In a hand pipette this part guides the M8 × 1.25 screw that sets the dose, and houses the digit counter. Heights run from its lower face, which rests on a counter frame with screw holes at x 13.2, y ±5.5 mm: the handle's bore is 22.2 mm there, narrowing 0.6° a side, with four stop ribs at 34, and opens toward +x into a channel in the handle's spine, 15.8 mm wide at x 13.2 and free as far as x 16; rings of 18.4 mm reach up to 31.5, read from the side (−y) through a window whose hooked legs reach in at top and bottom; pinions of 3.45 mm radius turn on a 1.5 mm axle at x 10.5 that ends at 36; a 2.5 mm detent pin at x −7.7 has its spring's end at 47.5; and the screw's 9.6 mm flange must stop at 51 and travel 12.4 mm down. The screw pushes up with 9 N and the ribs take 24 N, also after autoclaving at 121 °C; 10,000 a year.

Any creep here changes the dose, so the part is moulded in 40% glass-filled PPS, which stays stiff at 121 °C. A skirt with a 1.2 mm wall surrounds the rings. It follows the handle's taper with 0.1 mm of clearance a side, and its shoulder at 34 mm meets the ribs.

Above it a 14 mm tower carries 9 mm of thread, formed by an unscrewing pin. Below the thread a bore of 10.4 to 10.8 mm gives the screw's flange room to travel, and the thread's lower face is the flange's stop.

Two openings 11.2 mm wide bare the digits and the pinions, and a slot in the web lets the nut slide past the window's legs. Blind pockets take the axle, with 0.4 mm to spare at its end, and the detent pin with its spring.

Two feet 2 mm thick stand over the frame's screw holes, with fins up the skirt. Each has a 2.4 mm hole, because a solid foot would bar the 2.2 mm tapping screw from the frame; 0.1 mm of clearance a side lets the thread pass, so that the head clamps the foot.

CAD program (FreeCAD, mm):

```python
"""Volume nut. A skirt round the counter, with two feet for the screws, and on it a tower with the thread."""

import FreeCAD as App
import Part
from FreeCAD import Vector
from math import copysign, radians, tan

DRAFT, SHUT_OFF = 0.6, 3  # degrees: on walls, and at openings where a mould's halves meet
PLAY = 0.3  # on the diameter, between mouldings that run on each other
SCREW_D = 8
LEG_W = 3
BORE_D = 22.8
CARTRIDGE_Z = 12.5
COUNTER_Z = 40.5
PINION_X = 10.5
AXLE_D = 1.5
AXLE_L = 40
AXLE_SEAT = 4
DETENT_D = 2.5
DETENT_X = -7.7
DETENT_TOP = 88
WEB_Z, STEP_Z, NUT_Z, NUT_L = 72.3, 74.5, 91.5, 9
POSTS, POST_D, FIN_Y, FOOT_T = [(13.2, -5.5), (13.2, 5.5)], 4.6, 6.8, 2
OPENING_W, SKIRT_OPENINGS = 11.2, [(0, -11), (11, 0)]  # behind the window, and round the pinions
FLANGE_D = 9.6
CLEARANCE_D = 2.4  # for 2.2 mm tapping screws


def lean(length, taper=DRAFT):
    """What a drafted wall moves in over this length."""
    return abs(length) * tan(radians(taper))


def bore_at(height):
    return BORE_D - 2 * lean(height - CARTRIDGE_Z)


def boss(d, z0, z1, at=(0, 0), taper=DRAFT):
    """A round boss or hole: d across at z0, narrowing toward z1 above it."""
    base = Vector(*at, z0)
    length = z1 - z0
    if taper:
        return Part.makeCone(d / 2, d / 2 - lean(length, taper), length, base)
    return Part.makeCylinder(d / 2, length, base)


def pad(w, h, z0, z1, at=(0, 0), taper=DRAFT):
    """A rectangular pad or pocket: w by h at z0, narrowing toward z1."""
    length = abs(z1 - z0)
    inset = lean(length, taper)
    x, y = w / 2, h / 2
    # makeWedge narrows along y, so the wedge is then turned to point along z
    wedge = Part.makeWedge(-x, 0, -y, -y + inset, -x + inset, x, length, y, y - inset, x - inset)
    wedge.rotate(Vector(0, 0, 0), Vector(1, 0, 0), 90 if z1 > z0 else -90)
    wedge.translate(Vector(*at, z0))
    return wedge


def posts(d, height, fin_height):
    """Two posts, here the feet, each with fins that key the nut in the channel of the handle's spine."""
    shapes = []
    for x, y in POSTS:
        shapes.append(boss(d, 0, height, at=(x, y)))
        shapes.append(pad(4, 1.8, 0, height, at=(x - 2, copysign(FIN_Y, y))))
        shapes.append(pad(3.2, 2.2, 0, fin_height, at=(x - 4, copysign(FIN_Y, y))))
    return shapes


web, step, nut = WEB_Z - COUNTER_Z, STEP_Z - COUNTER_Z, NUT_Z - COUNTER_Z
outside = bore_at(COUNTER_Z) - 0.2

part = boss(outside, 0, step).multiFuse([
    boss(14, step, nut + NUT_L),
    boss(4.8, step, DETENT_TOP - COUNTER_Z + 1.5, at=(DETENT_X, 0)),
]).removeSplitter()

part = part.cut(boss(outside - 2.4, 0, web))
part = part.cut(boss(FLANGE_D + 1.2, web, nut))
part = part.cut(boss(SCREW_D, nut, nut + NUT_L, taper=0))
for at in SKIRT_OPENINGS:
    part = part.cut(pad(OPENING_W, OPENING_W, 0, web, at=at, taper=SHUT_OFF))
part = part.cut(pad(LEG_W + 1, 3.2, step, web, at=SKIRT_OPENINGS[0]))  # passes the window's legs
part = part.removeSplitter()

part = part.multiFuse(
    posts(POST_D, FOOT_T, step) + [boss(4, web, AXLE_L - AXLE_SEAT + 1.6, at=(PINION_X, 0))]
).removeSplitter()

part = part.cut(boss(AXLE_D + 0.06, web, AXLE_L - AXLE_SEAT + 0.4, at=(PINION_X, 0), taper=0))
part = part.cut(boss(AXLE_D + 0.7, web, web + 0.6, at=(PINION_X, 0), taper=30))
part = part.cut(boss(DETENT_D + PLAY, web, DETENT_TOP - COUNTER_Z, at=(DETENT_X, 0)))
for at in POSTS:  # the screws pass through the feet into the counter frame
    part = part.cut(boss(CLEARANCE_D, 0, FOOT_T, at=at, taper=0))

result = part.removeSplitter()
Part.show(result)
```
